Top cover for the rear body of a lawn robot. Datum: floor under the rear axle, x forward, z up, mm.

- Tub flange: z 188, corners (x,±y,radius) (-167,82,40) (-136,138,14) (80,138,16). A 3 mm sponge cord lies in a groove from 0.7 outside to 2.4 inside that line and wants 30% squeeze; the inner groove wall is 5.5 high.
- 4.2 mm screws come up through posts ending at (-143,±30,210) (-88,±123,236) (62,±122,262) (66,±70,266).
- Display 86×118, body 60×100×9, facing back, 35° from level, centre (-70,0,267).
- 16 mm switches: stop (7,0,293), main (-124,0,228).
- M3 rain probes (40,0) (49,0).
- Lid: hinge plates 33.5×28×2, M3 at (50,±49); 6 mm magnets (-134,±22,230.6); the tab that lifts it ends at x -146.
- Trim: M3 at (40,±76) (-94,±76) (-134,±50).
- A 146 mm wide handle folds against the rear, z 200 to 235; fingers reach behind it.

Hand loads only. Sun, rain, hose jets. 1,500 a year.

The cover has to shed water while holding a display and two switches in its top. I mould it in ASA for the sun, with 3 mm walls and 1.5° of draft. At the foot the wall steps down to a 1.7 mm tongue at z 190.1, which presses the 3 mm cord to 2.1.

The recesses for the display and switches drain. The display's recess runs through an 18 mm channel into the main switch's well, and from there through an 8 mm gutter to the rear. The stop switch's 52 mm well drains forward through another 18 mm channel, across the rain probes, so they see water early. On level floors a film would stay after rain and could keep the probes wet, so the channel falls 2° to the front, 1 mm over the 30 mm beyond the well, and the gutter 2° to the rear, 0.6 mm over 16 mm. The falls are cut 14 and 6 mm wide into the 3 mm floors, which thin to 2.1 mm at the channel's front and 2.5 mm at the gutter's rear. The probes' holes stay upright; their 0.4 mm of play lets the heads lie flat on the slope. The wells' floors stay level, because the switches seat on them, so a film stays there, and a drop can still cling between the probes until it dries.

The display lies on a sloping floor with a window of 57 × 104 mm, seen from above, which leaves a ledge to bond it to. Bosses of 8.4 mm hang from the roof onto the eight posts. ASA can crack at a sharp root, so theirs have a radius of 0.8 mm. The two at (66,±70) run into the walls of the hinge pockets; the radius follows there too, and only the upright corners beside them, 2 mm high, stay sharp. A recess at z 197 gives the fingers room behind the handle. The trim and hinge holes stand square to the curved roof, across the mould's draw, so they are drilled in a jig.

The part in build123d (millimetres):

```python
"""Rear cover."""

import functools
from math import atan2, copysign, cos, radians, sin, tan
from build123d import *

SIDES = (-1, 1)
WALL, THIN = 3, 2.5
DRAFT, FINE, PIN = 1.5, 0.6, 0.55  # degrees: walls; ribs, bosses and deep cores; core pins
COVE, ROOT = 1.5, 0.8  # inside corners: at the stop switch's well and channel; at the other recesses and the bosses
FALL = 2  # degrees, of the front channel and the rear gutter
SUNK = 0.05  # a boss's root starts this deep in the roof, so that no two curved faces coincide
MAGNET_D = 6
PILOT = {2.9: 2.3, 3.5: 2.8, 4.2: 3.3}  # holes for thread-forming screws
CLEAR = {3: 3.4, 4: 4.5, 5: 5.5, 6: 6.6}
CORD_GAP = 2.1
TONGUE = 1.7
DAM_H = 5.5


def mirrored(half):
    """A whole outline from its half on the +y side."""
    return [*half, *[(p[0], -p[1], *p[2:]) for p in reversed(half) if p[1]]]


def box(x0, x1, y0, y1, r=0):
    return [(x0, y0, r), (x1, y0, r), (x1, y1, r), (x0, y1, r)]


def polar(r, angle):
    return r * cos(radians(angle)), r * sin(radians(angle))


def both(places):
    """Places on the left with their twins on the right."""
    return [(p[0], s * p[1], *p[2:]) for p in places for s in (SIDES if p[1] else (1,))]


REAR_X0, REAR_X1, REAR_Y = -167, 80, 138
REAR_PLAN = mirrored([(REAR_X0, 82, 40), (-136, REAR_Y, 14), (REAR_X1, REAR_Y, 16)])
REAR_RIM = 188  # top of the tub's flange
HOOD = [(-190, 228), (-122, 233, 20), (-13, 363, 144), (110, 260), (110, 150), (-190, 150)]  # shelf and barrel from the side
HOOD_AXIS_Z = -650  # the hood is crowned about this line
BARREL_X = 5
BARREL_Z = 160
REAR_TOWERS = both([(-143, 30, 210), (-88, 123, 236), (62, 122, 262), (66, 70, 266)])  # x, y, top
HINGE_X = 68
HINGE_PLAN, HINGE_PLATE_T, HINGE_SCREW = box(40, 73.5, 35, 63, 5), 2, (50, 49)
CATCHES = both([(-134, 22)])
CATCH_Z = 230.6
DRAIN_W, RAIN_PROBES = 18, [(40, 0), (49, 0)]  # the stop button's well drains forward over the probes
STOP_X = 7
STOP_FLOOR = 293
STOP_WELL, SURROUND_R, SURROUND_ROWS, SURROUND_STEP = 52, 33, (28.5, 31), 7.5
SWITCH_X, SWITCH_WELL, GUTTER_Z, GUTTER_W = -124, 26, 228, 8  # the display's recess drains through the main switch's well and under the lid's tab
SPILL_Z, SPILL_W, TAB_DISH = 238, 18, box(-150, -141, -19, 19, 3)
TRIM_SCREWS = [(40, 76), (-94, 76), (-134, 50)]
SCREEN_TILT = 35
SCREEN_R = 131
HANDLE_Y = 73
HANDLE_LEG = 16
GRIP_X, GRIP_Z = -154, 197  # finger recess behind the handle


def outline(corners, inset=0, z=0, plane=Plane.XY):
    """A closed wire through corners (x, y, radius), moved inward by inset."""
    points = [Vector(c[0], c[1], z) for c in corners]
    sense = copysign(1, sum(a.X * b.Y - a.Y * b.X for a, b in zip(points, points[1:] + points[:1])))
    bends = []
    for k, corner in enumerate(corners):
        come, go = (points[k] - points[k - 1]).normalized(), (points[(k + 1) % len(points)] - points[k]).normalized()
        turn = atan2(come.cross(go).Z, come.dot(go)) * sense
        tip = points[k] + Vector(-come.Y - go.Y, come.X + go.X) * (sense * inset / (1 + come.dot(go)))
        r = max(corner[2] - copysign(1, turn) * inset, 0.3) if len(corner) > 2 and corner[2] else 0
        run = r * tan(abs(turn) / 2)
        bends.append([tip - come * run, tip + (go - come).normalized() * (r / cos(turn / 2) - r), tip + go * run] if r else [tip])
    edges = []
    for bend, following in zip(bends, bends[1:] + bends[:1]):
        edges += [Edge.make_three_point_arc(*bend)] if len(bend) == 3 else []
        edges.append(Edge.make_line(bend[-1], following[0]))
    return plane.from_local_coords(Wire(edges))


def prism(corners, z0, z1, inset=0, draft=0, plane=Plane.XY):
    """An outline drawn from z0 to z1, narrowing on its way by the draft."""
    start = outline(corners, inset, z0, plane)
    if not draft:
        return Solid.extrude(Face(start), plane.z_dir * (z1 - z0))
    end = outline(corners, inset + abs(z1 - z0) * tan(radians(draft)), z1, plane)
    if len(start.edges()) > len(corners):
        return Solid.make_loft([start, end], ruled=True)
    walls = [Face(Wire.make_polygon([a @ 0, a @ 1, b @ 1, b @ 0])) for a, b in zip(start.edges(), end.edges())]
    return Solid(Shell([Face(start), *walls, Face(end)]))


def peg(at, d, z0, z1, draft=0, plane=Plane.XY):
    """A round post, d across at z0, narrowing toward z1 by the draft."""
    base = Plane(plane.from_local_coords((at[0], at[1], z0)), x_dir=plane.x_dir, z_dir=plane.z_dir * copysign(1, z1 - z0))
    if not draft:
        return Solid.make_cylinder(d / 2, abs(z1 - z0), base)
    return Solid.make_cone(d / 2, d / 2 - abs(z1 - z0) * tan(radians(draft)), abs(z1 - z0), base)


def softened(solid, radius, way=(0, 0, 1)):
    """The solid with a radius where its top meets its walls."""
    rise = {face: face.normal_at(face.edges()[0].position_at(0.5)).dot(Vector(way)) for face in solid.faces()}
    walls = {edge for face, up in rise.items() if abs(up) < 0.25 for edge in face.edges()}
    return solid.fillet(radius, [edge for face, up in rise.items() if up >= 0.25 for edge in face.edges() if edge in walls])


def inside_corners(piece, where=lambda p: True):
    """The sharp edges in a piece's hollows, chosen by their middles."""
    sides = {}
    for face in piece.faces():
        for edge in face.edges():
            sides.setdefault(edge, []).append(face)
    pairs = [(edge, faces) for edge, faces in sides.items() if len(faces) == 2 and where(edge @ 0.5)]
    return [edge for edge, (a, b) in pairs if a.normal_at(edge @ 0.5).cross(b.normal_at(edge @ 0.5)).dot(edge % 0.5) < -0.5]


def level(*heights):
    return lambda p: any(abs(p.Z - z) < 0.01 for z in heights)


def common(a, b):
    return (a & b).solids()[0]


def shifted(places, by):
    return [(p[0] + by[0], p[1] + by[1]) for p in places]


def rebate(plan, z):
    """What is cut from a cover's edge to leave its tongue."""
    return prism(plan, z + CORD_GAP - 1, z + DAM_H + 0.5, TONGUE, DRAFT)


def pilot(at, d, mouth, bottom, plane=Plane.XY):
    """A cored hole that narrows from its mouth and is d across 4 deep."""
    return peg(at, d + 8 * tan(radians(PIN)), mouth, bottom, PIN, plane)


@functools.cache
def hood(lift=0):
    """All that lies under the rear shelf and barrel, raised by lift."""
    line = Axis((0, 0, HOOD_AXIS_Z), (1, 0, 0))
    edges = outline(HOOD, -lift, plane=Plane.XZ).edges()
    barrel = edges.filter_by(GeomType.CIRCLE).sort_by(SortBy.LENGTH)[-1]
    smooth = Edge.make_spline([barrel @ (k / 8) for k in range(9)], [barrel % 0, barrel % 1])
    return Solid.revolve(Face(Wire([smooth if edge == barrel else edge for edge in edges])).rotate(line, -13), 26, line)


def on_hood(x, y, lift=0):
    """The plane that touches the hood over x, y."""
    top = max(hood(lift).find_intersection_points(Axis((x, y, 0), (0, 0, 1))), key=lambda hit: hit[0].Z)
    return Plane(top[0], x_dir=top[1].cross(Vector(1, 1, 0)), z_dir=top[1])


SCREEN = Plane((BARREL_X - SCREEN_R * sin(radians(SCREEN_TILT)), 0, BARREL_Z + SCREEN_R * cos(radians(SCREEN_TILT))),
               x_dir=(cos(radians(SCREEN_TILT)), 0, sin(radians(SCREEN_TILT))), z_dir=(-sin(radians(SCREEN_TILT)), 0, cos(radians(SCREEN_TILT))))


@functools.cache
def rear_skin(inset=0):
    foot = REAR_RIM + CORD_GAP - bool(inset)
    body = softened(common(prism(REAR_PLAN, foot, 320, inset, DRAFT), hood(-inset)), 5 - inset)
    x = SCREEN.origin.X
    recess = common(prism(box(x - 38, x + 38, -62, 62, 6), 230, 320, 1 - inset, -DRAFT), prism(box(-80, 80, -80, 80), -inset, 60, plane=SCREEN))
    drain = prism(box(STOP_X, REAR_X1 + 10, -DRAIN_W / 2, DRAIN_W / 2), STOP_FLOOR - inset, 320, -inset, -3)
    wells = [peg((STOP_X, 0), STOP_WELL + 2 * inset, STOP_FLOOR - inset, 320, -3), peg((SWITCH_X, 0), SWITCH_WELL + 2 * inset, GUTTER_Z - inset, 260, -3)]
    ways = ((box(SWITCH_X, x - 36, -SPILL_W / 2, SPILL_W / 2), SPILL_Z), (box(GRIP_X - 5, SWITCH_X, -GUTTER_W / 2, GUTTER_W / 2), GUTTER_Z), (TAB_DISH, GUTTER_Z),
            (box(REAR_X0 - 10, GRIP_X, HANDLE_LEG - HANDLE_Y, HANDLE_Y - HANDLE_LEG, 4), GRIP_Z))
    pockets = prism([(p[0] + 10 * (p[0] > HINGE_X), *p[1:]) for p in HINGE_PLAN], 280, 320, -0.2 - inset, -FINE) - hood(-HINGE_PLATE_T - inset)
    return body.cut(recess, drain, *wells, *[prism(plan, floor - inset, 260, -inset, -DRAFT) for plan, floor in ways], pockets, pockets.mirror(Plane.XZ)).solids()[0]


def fall(x, z, way, width):
    """What is cut from a level floor so that it falls from x on, to the front (1) or the rear (-1)."""
    slope = Plane((x, 0, z), x_dir=(0, way, 0), z_dir=(way * cos(radians(FALL)), 0, -sin(radians(FALL))))
    return prism([(-width / 2, 0, ROOT), (width / 2, 0, ROOT), (width / 2 + 0.5, 3), (-width / 2 - 0.5, 3)], -2, 40, plane=slope)


def cover_bosses(towers, skin, roof, d=8.4):
    """Short bosses that hang from a cover's roof onto the towers, with a radius at their roots; roof is the room under it."""
    bosses = []
    for x, y, top in towers:
        boss = (peg((x, y), 1.5 * d, top, top + 40) - roof + peg((x, y), d, top, top + 40, -FINE)).solids()[0]
        bosses.append(common(boss.fillet(ROOT, inside_corners(boss)), skin))
    return bosses


def cover_pilots(towers, skin):
    return [common(pilot((x, y), PILOT[4.2], top, top + 40), skin) for x, y, top in towers]


drilled = True

x, r = SCREEN.origin.X, SURROUND_R
surround = prism(mirrored([(HINGE_PLAN[0][0] - 3, r, 3), (STOP_X - r, r, r - 1)]), 280, 320, 0, -FINE) - hood(-0.5)
dimples = [shifted([polar(row, 180 + k * SURROUND_STEP)], (STOP_X, 0))[0] for row in SURROUND_ROWS for k in range(-18, 19)]
with BuildPart() as cover:
    add(rear_skin())
    add([rear_skin(WALL), rebate(REAR_PLAN, REAR_RIM)], mode=Mode.SUBTRACT)
    fillet(inside_corners(cover.part, lambda p: p.Z > STOP_FLOOR - WALL - 0.1 and abs(p.Y) < r and p.X > STOP_X - r), COVE)
    fillet(inside_corners(cover.part, lambda p: abs(SCREEN.to_local_coords(p).Z) < 0.01 or level(GRIP_Z, GUTTER_Z)(p)), ROOT)
    fillet(inside_corners(cover.part, lambda p: SWITCH_X + SWITCH_WELL < p.X < STOP_X - r and p.Z > SPILL_Z), ROOT)
    fillet(inside_corners(cover.part, lambda p: level(GRIP_Z - WALL)(p) and p.X < REAR_X0 + 2), ROOT)
    fillet(inside_corners(cover.part, lambda p: p.X < GRIP_X + 5 and GUTTER_W * 3 < abs(p.Y) < HANDLE_Y and p.Z > GRIP_Z), ROOT)
    fillet(inside_corners(cover.part, lambda p: 0 < p.X - SWITCH_X < 20 and abs(p.Y) < SPILL_W / 2 + 0.5 and SPILL_Z - 0.5 < p.Z < SPILL_Z + 5), ROOT)
    # Falls that drain the front channel and the rear gutter; the wells stay level under their switches
    add([fall(STOP_X + STOP_WELL / 2, STOP_FLOOR, 1, DRAIN_W - 4), fall(SWITCH_X - SWITCH_WELL / 2, GUTTER_Z, -1, GUTTER_W - 2)], mode=Mode.SUBTRACT)
    # The dimpled surround of the stop button
    add([surround, *[peg(p, 1.5, on_hood(*p).origin.Z - 1.3, 310, -1) for p in dimples if abs(p[1]) > DRAIN_W / 2 or p[0] < STOP_X]], mode=Mode.SUBTRACT)
    add(cover_bosses(REAR_TOWERS, hood(-1.5), hood(SUNK - WALL)))
    # The last two bosses run into the hinge pockets' walls, and have a root under these too
    pocket_walls = prism(box(50, 80, -HINGE_PLAN[2][1] - WALL, HINGE_PLAN[2][1] + WALL), 275, 300)
    add([common(boss, pocket_walls) for boss in cover_bosses(REAR_TOWERS[-2:], hood(-1.5), hood(SUNK - HINGE_PLATE_T - WALL), 8.4 - 2 * SUNK)])
    add([common(peg(p, 9.5, CATCH_Z - 3, CATCH_Z + 5, -1), hood(-1.5)) for p in CATCHES])
    add([*cover_pilots(REAR_TOWERS, hood(-THIN)), *[peg(p, MAGNET_D + 0.1, CATCH_Z - 3, CATCH_Z) for p in CATCHES], *[peg(p, CLEAR[3], STOP_FLOOR - 5, STOP_FLOOR + 1) for p in RAIN_PROBES]], mode=Mode.SUBTRACT)
    # Display and switches
    add([prism(box(x - 26, x + 31, -52, 52, 3), 235, 300), peg((STOP_X, 0), 16.2, STOP_FLOOR - 5, STOP_FLOOR + 1), peg((SWITCH_X, 0), 16.2, GUTTER_Z - 5, GUTTER_Z + 1)], mode=Mode.SUBTRACT)
    if drilled:
        add([peg((0, 0), CLEAR[3], 1, -7, 0, on_hood(*p)) for p in both([*TRIM_SCREWS, HINGE_SCREW])], mode=Mode.SUBTRACT)

result = cover.part
```
